A servo motor must be joined to a gear reducer, with room between them for the shaft clamp. Measure heights from the motor face.

- Motor: 60 mm square flange, 50 mm pilot 3 high, four M4 screws on 70 at 45°.
- Reducer cover: its face is at 20. It has a 39.99 mm spigot, 2.5 long, four M4 threads 8.5 deep on 49, the first at 0°, and a 3 mm dowel at 45° standing 4 mm out.
- The clamp turns inside and sweeps 38.2 mm diameter between 6 and 17.
- The clamp screw lies square to the axis, 12 off centre at height 11.5. A 4 mm hexagon key must reach it from one side, and the opening must then be closed against splashes.
- Motor torque: 2.8 N m, 8.4 in a stop.
- The adapter must come off without opening the reducer. 1,200 a year.

Motor and reducer must share an axis, so both pilots are bored in one set-up: 50 mm, 5 mm deep, for the motor, and 40 mm right through for the cover's spigot. The 40 mm bore also clears the turning clamp by 0.9 mm all round.

The body is milled from a 6061-T6 block, 60 mm square like the motor, with its corners cut to an 80 mm circle. That leaves 3 mm outside the M4 motor threads. It is deburred and anodised black.

The four screws to the cover enter from the motor side. Their counterbores are 11 mm deep, so the heads end 2 mm above the floor of the motor pilot and an M4 × 16 reaches 7 mm into the cover. An 8 mm side hole lines up with the clamp screw and takes a push-in rubber plug.

The model, in build123d:

```python
"""Motor adapter."""

import math
from functools import cache
from build123d import *

EDGE = 0.3  # broken edges
LEAD_IN = 0.5  # at pilots, seats and shaft ends
PITCH = {3: 0.5, 4: 0.7, 5: 0.8}  # ISO 261 coarse threads
CLEARANCE = {3: 3.4, 4: 4.5, 5: 5.5}  # ISO 273 medium holes
TAP_RUN_OUT = 3  # pitches of drilled hole under a thread
DRILL_POINT = 140
ADAPTER_W = 60
ADAPTER_H = 20
ADAPTER_CORNER_D = 80
ADAPTER_BORE = 40  # H7
MOTOR_PILOT_D, MOTOR_PILOT_DEPTH = 50, 5  # 60 mm servo flange, H7
MOTOR_PCD, MOTOR_THREAD, MOTOR_THREAD_DEPTH, MOTOR_SCREWS = 70, 4, 10, 4  # 60 mm servo flange
ADAPTER_PCD = 49
ADAPTER_SCREW = 4
ADAPTER_SCREWS = 4
ADAPTER_CBORE_D, ADAPTER_CBORE_DEPTH = 7.5, 11
ADAPTER_DOWEL_ANGLE = 45
DOWEL_D = 3
DOWEL_HOLE_DEPTH, DOWEL_PLAY = 5.5, 0.02  # pressed in above, free below
CLAMP_OFFSET, CLAMP_Z = 12, 11.5  # the axis of plug and clamp screw
PLUG_HOLE_D = 8


def polar(radius, angle):
    return radius * math.cos(math.radians(angle)), radius * math.sin(math.radians(angle))


def circle_places(pcd, count, start=0):
    return [polar(pcd / 2, start + 360 * k / count) for k in range(count)]


def chamfered(corners):
    """An outline of (diameter, z) or (diameter, z, chamfer) corners, as (radius, z) points."""
    plain, points = [Vector(c[0] / 2, c[1]) for c in corners], []
    for k, (corner, here) in enumerate(zip(corners, plain)):
        neighbours = (plain[k - 1], plain[(k + 1) % len(plain)])
        points += [here + (other - here).normalized() * corner[2] for other in neighbours] if len(corner) > 2 else [here]
    return [(p.X, p.Y) for p in points]


def half_section(*corners):
    """The sketch that a round piece is revolved from."""
    with BuildSketch(Plane.XZ) as section:
        with BuildLine():
            Polyline(*chamfered(corners), close=True)
        make_face()
    return section.sketch


def tap_drill(thread):
    return thread - PITCH[thread]


def tap_drill_depth(thread, depth):
    return depth + TAP_RUN_OUT * PITCH[thread]


def point_length(d):
    return d / 2 / math.tan(math.radians(DRILL_POINT / 2))


@cache
def blind_hole(d, depth, mouth=EDGE):
    """A drilled hole from z = 0 down, with its chamfer and the drill's point."""
    with BuildPart() as hole:
        revolve(half_section((0, 0), (d + 2 * mouth, 0), (d, -mouth), (d, -depth), (0, -depth - point_length(d))), Axis.Z)
    return hole.part


@cache
def tapped_hole(thread, depth):
    """A blind thread from z = 0 down, at its major diameter, over the rest of the drilled hole."""
    core, floor = tap_drill(thread), -tap_drill_depth(thread, depth)
    with BuildPart() as hole:
        revolve(half_section((0, 0), (thread, 0), (thread, -depth), (core, -depth), (core, floor), (0, floor - point_length(core))), Axis.Z)
    return hole.part


def from_below(z, places):
    """Places on a face that looks down."""
    return [Location((x, y, z), (180, 0, 0)) for x, y in places]


ADAPTER_PLACES = circle_places(ADAPTER_PCD, ADAPTER_SCREWS)
MOTOR_PLACES = circle_places(MOTOR_PCD, MOTOR_SCREWS, 45)
ADAPTER_DOWEL_PLACE = polar(ADAPTER_PCD / 2, ADAPTER_DOWEL_ANGLE)
PLUG_PLACE = Location((-ADAPTER_W / 2, -CLAMP_OFFSET, CLAMP_Z), (0, -90, 0))

with BuildPart() as adapter:
    with BuildSketch():
        Rectangle(ADAPTER_W, ADAPTER_W)
        Circle(ADAPTER_CORNER_D / 2, mode=Mode.INTERSECT)
    extrude(amount=ADAPTER_H)
    revolve(half_section(
        (0, 0), (MOTOR_PILOT_D + 2 * LEAD_IN, 0), (MOTOR_PILOT_D, LEAD_IN), (MOTOR_PILOT_D, MOTOR_PILOT_DEPTH), (ADAPTER_BORE, MOTOR_PILOT_DEPTH),
        (ADAPTER_BORE, ADAPTER_H - LEAD_IN), (ADAPTER_BORE + 2 * LEAD_IN, ADAPTER_H), (0, ADAPTER_H)), Axis.Z, mode=Mode.SUBTRACT)
    with Locations(*from_below(0, ADAPTER_PLACES)):
        CounterBoreHole(CLEARANCE[ADAPTER_SCREW] / 2, ADAPTER_CBORE_D / 2, ADAPTER_CBORE_DEPTH)
    with Locations(*from_below(0, MOTOR_PLACES)):
        add(tapped_hole(MOTOR_THREAD, MOTOR_THREAD_DEPTH), mode=Mode.SUBTRACT)
    with Locations((*ADAPTER_DOWEL_PLACE, ADAPTER_H)):
        add(blind_hole(DOWEL_D + DOWEL_PLAY, DOWEL_HOLE_DEPTH), mode=Mode.SUBTRACT)
    with Locations(PLUG_PLACE):
        CounterSinkHole(PLUG_HOLE_D / 2, PLUG_HOLE_D / 2 + EDGE, ADAPTER_W / 2, 90)

result = adapter.part
```
